- Sets a 9 g servo 2.5 mm further back from the plate that carries it, so that its arm clears the edge of a tipping bed.
- Datum: middle of the servo's case, seen along its output.
- Servo: case 22.8 x 12.2 mm, passing through; ears 32.3 mm long overall, with M2 screws 27.8 mm apart that also go through this part.
- Carrying plate: flat, reaching 11.5 mm below the datum.
- Bed floor: underside 8.5 mm above the datum.
- Side plate: 17.3 mm to one side.
- Load: the servo's reaction, 127 N mm at stall, and the clamping of its screws.
- 2,000 a year.

The bed floor rules out a closed frame. The case already reaches 6.1 mm above the datum, and a bar like the lower one, 3.6 mm deep, would end at 9.9 mm, above the floor's underside at 8.5. So the spacer is a fork, open at the top, with its bar underneath.

It is laser-cut from 2.5 mm acrylic sheet, which gives the offset by its thickness alone. The legs are 5.2 mm wide and carry 2.2 mm holes for the servo's own screws, so it needs no fastener of its own. At stall the screws share 127 / 27.8 = 4.6 N each. The opening has 0.4 mm of play round the case. At 33.6 mm overall the fork covers the ears and stays 0.5 mm off the side plate.

The part in FreeCAD (millimetres):

```python
"""Servo spacer. A fork between the cross plate and the servo's ears."""

import FreeCAD as App
import Part
from FreeCAD import Vector

T = 2.5  # black cast acrylic; set to the measured sheet for each batch
M2_HOLE = 2.2
SERVO_L = 22.8
SERVO_W = 12.2
SERVO_HOLES = 27.8
SERVO_PLAY = 0.4  # in its window
SPACER_L, SPACER_BAR = 33.6, 3.8


def rounded_box(length, width, height, radius, corner):
    """A box from its low corner, with its upright edges rounded."""
    box = Part.makeBox(length, width, height, corner)
    upright = [e for e in box.Edges if e.BoundBox.ZLength > height / 2]
    return box.makeFillet(radius, upright)


spacer = rounded_box(SPACER_L, SERVO_W + SPACER_BAR, T, 1,
                     Vector(-SPACER_L / 2, -SERVO_W / 2 - SPACER_BAR, 0))
window = rounded_box(SERVO_L + SERVO_PLAY, 2 * SERVO_W, T + 2, 0.4,
                     Vector(-(SERVO_L + SERVO_PLAY) / 2, -(SERVO_W + SERVO_PLAY) / 2, -1))
holes = [Part.makeCylinder(M2_HOLE / 2, T + 2, Vector(x, 0, -1))
         for x in (-SERVO_HOLES / 2, SERVO_HOLES / 2)]
spacer = spacer.cut([window] + holes)

result = spacer
Part.show(result)
```
